- One of three nozzles that shoot water up a pool cleaner's throat, to draw debris into the bag.
- Datum: the throat's axis, and the height of the window's centre. Distances run outward, square to the window.
- The window through the throat's wall is 11 mm square.
- Water arrives at 1 bar, outside the wall, through a round 8.5 mm socket that starts at 38.2 mm. For two of the nozzles it is a hole through a 2.5 mm wall into a chamber; for the third it is 3 mm deep.
- The jet leaves straight up, 21 mm out, with 6 to 7 l/min.
- Leaves and twigs pass: nothing may come nearer the axis than 15 mm.
- It is fitted from inside the throat, which is 57 mm across, and stays for life.
- 180,000 a year; chlorinated water and grit.

Flow sets the hole. At 1 bar water could leave at 14 m/s, but the sharp-edged entry to the nozzle costs about a fifth of the flow, which leaves 11.3 m/s over the bore. So 6 to 7 l/min needs about 9.6 mm²: a bore of 3.5 mm.

The nozzle's core pin is 3.5 mm across at the bore's narrow end, where it leaves the feed bore. That gives 9.7 mm² and about 6.6 l/min. A bore sized without the loss at the entry, just under 3.2 mm or 7.8 mm², would pass only about 5.3 l/min. The tip keeps a wall of over 0.9 mm.

The piece is an L. A level feed bore of 5.4 mm or more, with well over twice the jet's area, turns up into a short tapered nozzle 12 mm high. Two core pins form the passages and meet inside, and the mould splits along the length. PVC lets the jet be cemented in.

Direction matters as much as flow, and a round spigot alone could turn while the cement sets. So behind the nozzle the body is 10.7 mm square. It fills the window and keys the jet upright. A shoulder at 38.2 mm stops it, and an 8.4 mm spigot goes 2.7 mm into the socket.

The nose is rounded and ends 16.2 mm from the axis. At 24.7 mm long, the jet passes down the throat easily.

The part in FreeCAD (millimetres):

```python
"""Vacuum jet."""

import math
import FreeCAD as App
import Part
from FreeCAD import Vector

DRAFT = 0.6
JET_Y = 21
JET_SQUARE = 11
JET_SHOULDER = 38.2
X = Vector(1, 0, 0)
Y = Vector(0, 1, 0)
Z = Vector(0, 0, 1)


def rounded(corners):
    """Lines and tangent arcs through (point, radius) corners."""
    edges, at, first = [], None, None
    for k, (point, radius) in enumerate(corners):
        back = (corners[k - 1][0] - point).normalize()
        on = (corners[(k + 1) % len(corners)][0] - point).normalize()
        half = back.getAngle(on) / 2
        reach = radius / math.tan(half)
        start, end = point + back * reach, point + on * reach
        if at is None:
            first = start
        else:
            edges.append(Part.LineSegment(at, start).toShape())
        if radius:
            middle = point + (back + on).normalize() * (radius / math.sin(half) - radius)
            edges.append(Part.Arc(start, middle, end).toShape())
        at = end
    edges.append(Part.LineSegment(at, first).toShape())
    return Part.Wire(edges)


def inset(points, by):
    """Anticlockwise corners, each side moved inward by one size."""
    out = []
    for k, p in enumerate(points):
        before, after = points[k - 1], points[(k + 1) % len(points)]
        u = Vector(p[0] - before[0], p[1] - before[1], 0).normalize()
        v = Vector(after[0] - p[0], after[1] - p[1], 0).normalize()
        shift = (v - u) * (by / u.cross(v).z)
        radius = [max(p[2] - by, 0.3)] if len(p) > 2 else []
        out.append((p[0] + shift.x, p[1] + shift.y, *radius))
    return out


def section(points, y):
    """A wire across the Y axis; a third number rounds that corner."""
    return rounded([(Vector(p[0], y, -p[1]), p[2] if len(p) > 2 else 0) for p in points])


def drafted(points, y0, y1, draft=DRAFT):
    """An extrusion of anticlockwise corners from y0 to y1 that narrows on its way."""
    narrow = inset(points, abs(y1 - y0) * math.tan(math.radians(draft)))
    return Part.makeLoft([section(points, y0), section(narrow, y1)], True, True)


def turned(points):
    """A section (radius, height), revolved about the Y axis."""
    wire = rounded([(Vector(p[0], p[1], 0), p[2] if len(p) > 2 else 0) for p in points])
    return Part.Face(wire).revolve(Vector(0, 0, 0), Y, 360)


JET_SPIGOT_R = 4.2


def jet_cores():
    return [
        Part.makeCone(2.7, 2.95, JET_SHOULDER + 4 - (JET_Y - 2.6), Vector(0, JET_Y - 2.6, 0), Y),
        Part.makeCone(1.73, 1.86, 13, Vector(0, JET_Y, 0), Z),  # the nozzle's is 3.5 mm across where it leaves the feed bore
    ]


half = JET_SQUARE / 2 - 0.15
square = [(-half, 0.1 - half, 1), (0, -half), (half, 0.1 - half, 1), (half, half - 0.1, 1), (0, half), (-half, half - 0.1, 1)]

jet = turned([
    (0, JET_Y - 4.8),
    (4.65, JET_Y - 4.8, 3),
    (4.85, JET_Y + 8),
    (JET_SPIGOT_R + 0.02, JET_SHOULDER),
    (JET_SPIGOT_R - 0.02, JET_SHOULDER + 2.3),
    (JET_SPIGOT_R - 0.4, JET_SHOULDER + 2.7),
    (0, JET_SHOULDER + 2.7),
])
jet = jet.fuse(drafted(square, JET_SHOULDER, JET_Y + 7))  # fills the window and keys the jet upright
jet = jet.fuse(Part.makeCone(3.9, 2.8, 12, Vector(0, JET_Y, 0), Z))
for core in jet_cores():
    jet = jet.cut(core)

result = jet
Part.show(result)
```
